In the roof of a gripper's air cylinder, this bush guides a hardened 9.44 mm rod that slides 10 mm, and it also closes the groove of the rod's X-ring. Its seat in the aluminium housing is a 14 H7 bore, 5.7 deep from a shoulder; the seal's groove, 12.5 in diameter, lies directly below that shoulder, a 15 mm passage leads in from above, and the rod's relief starts 5.2 above the shoulder at the lowest position. The rod presses sideways with an estimated 1520 N at 8 bar, and the air pushes the bush out of its seat with up to 67 N; it runs greased at 5 to 60 °C, and 1,000 a year are wanted.

Greased phosphor bronze runs well against a hardened rod and stands the pressure: 1520 N / (9.5 x 5.1 mm) = 31 MPa, against about 40 MPa that I allow.

The outside is 14.05 js7, which is 0.023 to 0.059 mm tight in its seat. That fit alone holds the bush down against the air, so it needs a push-out test at 60 °C. Pressing closes the 9.5 mm bore by about 0.02 mm and leaves the rod 0.04 mm of play.

The length of 5.5 mm keeps the bush below the mouth of its seat. A 0.4 mm lead-in starts it straight. The lower face is a wall of the seal's groove, so its inner edge is broken by only 0.1 mm. Outside, bore and sealing face are turned in one chucking to keep them true to each other.

The part in CadQuery (millimetres):

```python
"""Rod bush."""

import math
import cadquery as cq

EDGE = 0.3  # edge break and lead-in
ROD_D = 9.5  # the rod that an AS568-012 X-ring is made for
BUSH_D, BUSH_L, BUSH_PRESS = 14, 5.5, 0.05  # js7 in a 14 H7 seat; the press closes its bore by 0.02
BUSH_LEAD, BUSH_SEAL_EDGE = 0.4, 0.1
TAN_30 = math.tan(math.radians(30))

bore, r = ROD_D / 2, (BUSH_D + BUSH_PRESS) / 2
bush = (
    cq.Workplane("XZ")
    .polyline([
        (bore + BUSH_SEAL_EDGE, 0), (r - BUSH_LEAD * TAN_30, 0), (r, BUSH_LEAD), (r, BUSH_L),
        (bore + EDGE, BUSH_L), (bore, BUSH_L - EDGE), (bore, BUSH_SEAL_EDGE),
    ])
    .close()
    .revolve(360, (0, 0, 0), (0, 1, 0))
)

result = bush
```
